One lidar must look down past the right front corner of our driverless sweeper, to see kerb and brush. Please design the arm that holds it out; 150 a year, and no steel mould.

The arm starts on the curved plastic nose, 432 mm right of the middle and 1,312 mm up, and points forward and outward at 45 degrees. Take that point as datum. The nose leans back 18 degrees there, and is rounded to a radius of 310 mm upward and 5.5 m across. The lidar sits 260 mm out and 3 mm below it, looking down and leaning 12 degrees outward. It weighs 250 g; its body is 38 mm across and 22 mm deep, its flange 60 mm, with three M3 screws on a 50 mm circle. The nose has four holes for M5 screws, 56 mm across and 64 mm up, reached from inside, and a 16 mm cable hole 12 mm below the datum. Rain must stay out, and passers-by may knock it.

What suits this is a closed hollow body: stiff for its weight, and with no seam for rain. Rotational moulding makes one from a simple sheet or cast tool. PA6 with a 4 mm wall stands knocks.

The wing is 322 mm long, so it ends 62 mm beyond the lidar's centre and shields the flange. It tapers from a deep root to a slim tip. Its underside rises 88 mm in 402, which is 12 degrees, so the lidar's seat is simply a flat place on that keel. The keel is about 70 mm wide there, 56 of it flat, so the 60 mm flange overhangs the rounding by 2 mm on each side. The root end follows the nose's curve, so the screws pull it on evenly. Screws alone wouldn't seal the two joints: rain that runs down the nose would creep behind the root to the cable hole, and rain on the keel would creep under the lidar's flange. So the root goes on with a 3 mm bead of elastic sealant all round, just inside its edge, and the flange with a thin coat of the same. The screws are tightened while the sealant is wet; a thin blade cuts either joint free for repair.

Nobody can reach inside, so every screw gets a blind rivet nut: 7 mm holes for four M5, 5 mm holes for three M3. A 38.5 mm hole takes the lidar's body and a 16 mm hole the cable. All are drilled in a jig, and the wing is painted.

The model, in build123d:

```python
"""Sensor wing."""

import math
from functools import cache
from build123d import *

HALF = 580  # half of the width over the panels
SKIN = 2
SHELL = 4
CREASE = 850
ROOF = 1530
FACE = -565
BROW_SEAM = -125
CORNER = 60
BROW_R = 310
CROWN_R = 5500
DRAFT_ANGLE = 1.1  # sides of the formed shells
DRAFT = math.tan(math.radians(DRAFT_ANGLE))
NOSE_EDGE_R = 70
WING_ROOT, WING_TURN, WING_LENGTH = (-432, 1312), -135, 322  # x and z on the nose; heading from +x
POD_WALL, DOME_D, DOME_BODY = 4, 60, 38
POD_SCREWS = (56, 64)  # across and up
RIVET_NUT = {3: (5, 9), 5: (7, 11), 6: (9, 13), 8: (11, 16)}  # blind rivet nuts for tubes and closed pods: hole, length
UP = (0, 0, 1)
AFT = (0, 1, 0)


def polar(r, degrees):
    return r * math.cos(math.radians(degrees)), r * math.sin(math.radians(degrees))


def ring_of(across, count, first=0):
    return [polar(across / 2, first + 360 * k / count) for k in range(count)]


def corners(dx, dy):
    return [(sx * dx / 2, sy * dy / 2) for sx in (1, -1) for sy in (1, -1)]


def facing(at, z_way, x_way=None):
    return Plane(origin=at, x_dir=x_way, z_dir=z_way).location


def outline(points, plane=Plane.XY):
    """A face through points (u, v) or (u, v, corner radius)."""
    flat = [p[:2] for p in points]
    clockwise = sum(a[0] * b[1] - a[1] * b[0] for a, b in zip(flat, flat[1:] + flat[:1])) < 0
    with BuildSketch(plane) as sketch:
        Polygon(*(flat[::-1] if clockwise else flat), align=None)
        for u, v, *radius in points:
            if radius and radius[0]:
                fillet(sketch.vertices().sort_by_distance((u, v, 0))[0], radius[0])
    return sketch.sketch


def nose_half(y):
    return HALF + SKIN + (y - BROW_SEAM) * DRAFT


def inset(points, wall, hollow=-1):
    """An open profile moved to its right by wall; corner radii shrink with it, or grow in a hollow."""
    ways = [(Vector(*b[:2]) - Vector(*a[:2])).normalized() for a, b in zip(points, points[1:])]
    shifts = [Vector(a.Y + b.Y, -a.X - b.X) * wall / (1 + a.dot(b)) for a, b in zip(ways[:1] + ways, ways + ways[-1:])]
    return [(p[0] + s.X, p[1] + s.Y, *(r + hollow * wall for r in p[2:])) for p, s in zip(points, shifts)]


def shell_body(profile, wall, half, base, tip, crowned):
    """The side profile carried across the body from the plane y = base, with drafted sides and round corners."""
    with BuildPart() as body:
        section = outline(inset(profile, wall), Plane.YZ)
        if crowned:
            crown = Axis((0, FACE + CROWN_R, 0), UP)
            loft([section.rotate(crown, turn) for turn in (-7, -3.5, 0, 3.5, 7)])
        else:
            extrude(section, amount=HALF + CORNER, both=True)
        plan = [(half(base) - wall, base), (half(tip) - wall, tip), (wall - half(tip), tip), (wall - half(base), base)]
        extrude(outline(plan), amount=2 * ROOF, mode=Mode.INTERSECT)
        sides = [f for f in body.faces() if abs(f.normal_at().X) > 0.99]
        fillet([e for f in sides for e in f.edges() if abs(e.center().Y - base) > 1], CORNER - wall)
    return body.part


UPPER_BASE = BROW_SEAM + 15
BROW_Z = ROOF + (FACE - BROW_SEAM) * DRAFT


@cache
def upper_nose_body(wall):
    profile = [(0, CREASE - 160), (FACE, CREASE - 90, NOSE_EDGE_R), (FACE, BROW_Z, BROW_R), (0, ROOF - BROW_SEAM * DRAFT)]
    return shell_body(profile, wall, nose_half, UPPER_BASE, 2 * FACE, True)


def on_face(x, z):
    """The place on the upper nose at x and z, its z axis pointing out."""
    tangent_z = BROW_Z - BROW_R * math.tan(math.pi / 4 - math.atan(DRAFT) / 2)
    lean = math.asin(max(z - tangent_z, 0) / BROW_R)
    r = CROWN_R - BROW_R * (1 - math.cos(lean))
    turn = math.asin(x / r)
    out = (math.sin(turn) * math.cos(lean), -math.cos(turn) * math.cos(lean), math.sin(lean))
    return facing((x, FACE + CROWN_R - r * math.cos(turn), z), out, (math.cos(turn), math.sin(turn), 0))


def pod_screws(root):
    return [on_face(root[0] + dx, root[1] + dz) for dx, dz in corners(*POD_SCREWS)]


def pierce(place, d, depth=SHELL):
    """A hole through a wall whose outer face lies at place."""
    with Locations(place * Pos(0, 0, -depth / 2)):
        Cylinder(d / 2, depth + 6, mode=Mode.SUBTRACT)


def pod_place(root, turn):
    return Pos(on_face(*root).position) * Rot(0, 0, turn)


def wing_body(wall):
    """Along x from the nose: a flat cap that overhangs a keel, which rises to the tip."""
    def section(x, half, keel, low, waist, high, taper=1):
        side = [(half - 6, high, 14), (half, waist, 5), (0.88 * half, waist - 0.08 * half), (keel, low, 9)]
        points = inset([(0, high), *side, (0, low)], taper * wall)[1:-1]
        return outline(points + [(-u, *rest) for u, *rest in points[::-1]], Plane.YZ.offset(x))
    with BuildPart() as body:
        loft([section(-110, 76, 52, -84, -8, 50), section(WING_LENGTH - 30, 44, 34, 4, 30, 64), section(WING_LENGTH - wall, 30, 21, 8, 26, 46, 0.72)], ruled=True)
    return body.part


WING_DOME = facing((WING_LENGTH - 62, 0, -3), (88, 0, -402), AFT)


def pod_solid(body, root, turn, wall):
    return body(wall) - upper_nose_body(-wall).moved(pod_place(root, turn).inverse())


def pod_holes(root, turn, dome):
    """(place on the outside, diameter): the lidar and its screws, the screws from the nose, the cable."""
    on_nose = [(place, RIVET_NUT[5][0]) for place in pod_screws(root)] + [(on_face(root[0], root[1] - 12), 16)]
    return [(dome, DOME_BODY + 0.5), *((dome * Pos(*at), RIVET_NUT[3][0]) for at in DOME_SCREWS), *((pod_place(root, turn).inverse() * place * Rot(180, 0, 0), d) for place, d in on_nose)]


DOME_SCREWS = ring_of(DOME_D - 10, 3, 90)
body = wing_body
root = WING_ROOT
turn = WING_TURN
dome = WING_DOME

with BuildPart() as pod:  # fitted with elastic sealant: a 3 mm bead round the root, a thin coat under the lidar's flange
    add(pod_solid(body, root, turn, 0))
    add(pod_solid(body, root, turn, POD_WALL), mode=Mode.SUBTRACT)
    for place, d in pod_holes(root, turn, dome):
        pierce(place, d, POD_WALL)

result = pod.part
```
